Five thin wires enter a prosthetic hand through its wrist, right behind the open gears of the grip drive. They need a barrier, and a place to be tied.

Positions are from the wrist's axis: y toward the thumb, z toward the back of the hand, stations in mm toward the elbow.

- Three posts of 7 mm at radius 15.5, at 60, 180 and 270 degrees from y toward z, run between a wall at −21 and a flange at −8.2.
- Gears turn between −19.5 and −15.5: one 13.5 mm across at y −4, z −4; one 31.5 mm across at y 17.5, z −4, with a nut 8 mm across behind it.
- The wires leave a 17.5 mm bore in the flange's centre. They are held at 120 degrees, radius 15, by a tie 2.5 mm wide.
- The guard goes on with the posts; no extra fasteners.
- Ten a year.

Thin plate, sleeves and tie point come out in one piece if it is sintered from nylon powder.

The plate is 1.2 mm thick and spans the three posts. It lies 0.5 mm behind the gears and covers the small gear and the mesh, where a wire would be drawn in. The outer part of the large gear stays open, away from the wires' path, and so does its nut.

Two posts carry sleeves that reach from wall to flange with 0.2 mm free at each end, so the guard can't slide into the gears. The post at 60 degrees has no room for a whole one: only 0.7 mm separates it from the large gear, less than the sleeve's wall of 1.1 mm. With none at all, the guard could tip into that gear: 0.2 mm of play over 12.4 mm of sleeve becomes 0.44 mm at the gear's rim, 27 mm from the line through the two sleeved posts, and 0.12 mm of end play comes on top, 0.06 mm more in all than the gap. So the post at 60 degrees has half a sleeve, 9.4 mm outside, on its side away from the gear, from the plate to −20.8. It meets the wall after 0.2 mm, which leaves about 0.3 mm between plate and gear.

A tongue 6 mm wide points to 120 degrees. Notches 2.9 mm long in both edges keep the tie from slipping along it.

The part in FreeCAD (millimetres):

```python
"""Gear guard. It stands on the posts between the grip's gears and the wires, which are tied to its tongue.

Here x points toward the thumb and y toward the back of the hand (the brief's y and z); z is the station, toward the elbow.
"""

import math
import FreeCAD as App
import Part
from FreeCAD import Vector

PRINT_GAP = 0.2


def polar(radius, degrees):
    return radius * math.cos(math.radians(degrees)), radius * math.sin(math.radians(degrees))


WALL_REAR = -21
POST_D = 7
POST_CIRCLE = 15.5
POST_ANGLES = (60, 180, 270)
POSTS = [polar(POST_CIRCLE, a) for a in POST_ANGLES]
GEAR_GUARD, GUARD_SLEEVE, TIE_ANGLE, TIE_CIRCLE = (-15, -13.8), 9.4, 120, 15  # the wires from the wrist are tied to it
FLANGE_FRONT = -8.2
LARGE_GEAR_AT, SLEEVE_CUT = (17.5, -4), 40  # a circle round the large gear, 4.25 clear of its teeth, halves the sleeve beside it


def belt(radius, places, z):
    """The outline that runs anticlockwise round equal circles at a level z."""
    pairs = list(zip(places, places[1:] + places[:1]))
    normals = [math.degrees(math.atan2(b[1] - a[1], b[0] - a[0])) - 90 for a, b in pairs]
    on = lambda place, angle: Vector(*place, z) + Vector(*polar(radius, angle), 0)
    edges = []
    for (a, b), before, after in zip(pairs, normals[-1:] + normals, normals):
        turn = (after - before) % 360
        edges.append(Part.Arc(on(a, before), on(a, before + turn / 2), on(a, after)).toShape())
        edges.append(Part.LineSegment(on(a, after), on(b, after)).toShape())
    return Part.Face(Part.Wire(edges))


def disc(d, place, low, high):
    """A round prism between two levels."""
    return Part.makeCylinder(d / 2, high - low, Vector(*place, low))


front, rear = GEAR_GUARD
plate = belt(GUARD_SLEEVE / 2, POSTS, front).extrude(Vector(0, 0, rear - front))
sleeves = [disc(GUARD_SLEEVE, at, WALL_REAR + PRINT_GAP, FLANGE_FRONT - PRINT_GAP) for at in POSTS[1:]]
half_sleeve = disc(GUARD_SLEEVE, POSTS[0], WALL_REAR + PRINT_GAP, front).cut(
    disc(SLEEVE_CUT, LARGE_GEAR_AT, WALL_REAR + PRINT_GAP, front))  # keeps the guard from tipping into the large gear

tongue = Part.makeBox(TIE_CIRCLE + 2, 6, rear - front, Vector(1, -3, front))
tongue = tongue.makeFillet(1.5, [e for e in tongue.Edges if e.BoundBox.ZLength > 1])
for y in (3, -3):
    tongue = tongue.cut(Part.makeBox(2.9, 2, rear - front, Vector(TIE_CIRCLE - 2.9 / 2, y - 1, front)))
tongue.rotate(Vector(0, 0, 0), Vector(0, 0, 1), TIE_ANGLE)

guard = plate.multiFuse(sleeves + [half_sleeve, tongue]).removeSplitter()
for at in POSTS:
    guard = guard.cut(disc(POST_D + PRINT_GAP, at, WALL_REAR, FLANGE_FRONT))

result = guard
Part.show(result)
```
